In a toy's clockwork this wheel takes up to 40 N mm from a mainspring's arbor and drives an 8-tooth pinion of module 0.5, 20° and +0.3 profile shift, whose axis lies 13 mm away; it must turn the pinion 5.5 times per turn, and a hand pushing the toy's foot can put 45 N on one tooth. It runs free on a Ø3.8 seat, and two opposite sprung fingers on the arbor, 1.8 mm wide at a radius of 7 mm, drive it one way and click past it during winding: their tips rise over a length of 1.7 mm to about 0.7 mm above the wheel's near face, and nothing may stick out of the far face, where the spring lies 0.3 mm away. 16,000 are needed a year.

A ratio of 5.5 on eight teeth gives 44 teeth, and 0.5 × 52/2 is the 13 mm centre distance. A shift of −0.3 answers the pinion's +0.3.

The fingers need something to catch, so I pierce twelve windows at 7 mm radius instead of adding a separate ratchet wheel. Twelve gives a click every 30° and lets both opposite fingers engage together. Each window is 1.9 mm long for the 1.7 mm tip and 2.7 mm wide for the 1.8 mm finger. That leaves at least 1 mm of metal between windows and about 1.8 mm under the teeth.

The sheet is 1 mm thick, so the 0.7 mm tips stay inside it; a 0.5 mm wheel would let them out towards the spring. In running the tooth force is only 40/11 = 3.6 N, so soft DC01 will do, zinc plated. The 45 N of a push may bend a tooth, and that has to be tested. Every other window is pierced in a first stroke, the rest with the teeth and the Ø3.9 bore.

The part in FreeCAD (millimetres):

```python
"""Main wheel."""

import math
import FreeCAD as App
import Part
from FreeCAD import Vector

MAIN_MODULE = 0.5
PRESSURE = 20
SHIFT = 0.3
BACKLASH = 0.08
MAIN_TEETH = 44
SEAT_D = 3.8
MAIN_T = 1.0
WINDOWS, WINDOW = 12, (2.7, 1.9)    # a click every 30 degrees; a window is 0.4 wider on each side than the path of a finger
FINGER_R = 7.0


def polar(r, degrees):
    return Vector(r * math.cos(math.radians(degrees)), r * math.sin(math.radians(degrees)), 0)


def teeth(count, module, shift, backlash):
    """The outline of a spur gear with a tooth on +X."""
    pitch, angle = module * count / 2, math.radians(PRESSURE)
    base, tip, root = pitch * math.cos(angle), pitch + module * (1 + shift), pitch - module * (1.25 - shift)

    def involute(r):
        a = math.acos(min(base / r, 1))
        return math.tan(a) - a

    def half(r):
        return math.degrees((module * (math.pi / 2 + 2 * shift * math.tan(angle)) - backlash) / 2 / pitch + involute(pitch) - involute(r))

    start, edges = base if base > root + 0.1 else root, []
    for at in (360 * k / count for k in range(count)):
        low, high = ([polar(r, at + side * half(r)) for r in (start, (start + tip) / 2, tip)] for side in (-1, 1))
        if start > root:
            edges.append(Part.LineSegment(polar(root, at - half(root)), low[0]).toShape())
        edges.append(Part.Arc(*low).toShape())
        edges.append(Part.LineSegment(low[2], high[2]).toShape())
        edges.append(Part.Arc(*reversed(high)).toShape())
        if start > root:
            edges.append(Part.LineSegment(high[0], polar(root, at + half(root))).toShape())
        edges.append(Part.LineSegment(polar(root, at + half(root)), polar(root, at + 360 / count - half(root))).toShape())
    return Part.Face(Part.Wire(edges))


wheel = teeth(MAIN_TEETH, MAIN_MODULE, -SHIFT, BACKLASH).extrude(Vector(0, 0, MAIN_T))
seat = Part.makeCylinder(SEAT_D / 2 + 0.05, MAIN_T + 2, Vector(0, 0, -1))

window = Part.makeBox(WINDOW[0], WINDOW[1], MAIN_T + 2, Vector(FINGER_R - WINDOW[0] / 2, -WINDOW[1] / 2, -1))
window = window.makeFillet(0.3, [e for e in window.Edges if e.BoundBox.ZLength > MAIN_T])
windows = [window.rotated(Vector(0, 0, 0), Vector(0, 0, 1), 360 * k / WINDOWS) for k in range(WINDOWS)]

result = wheel.cut([seat] + windows)
Part.show(result)
```
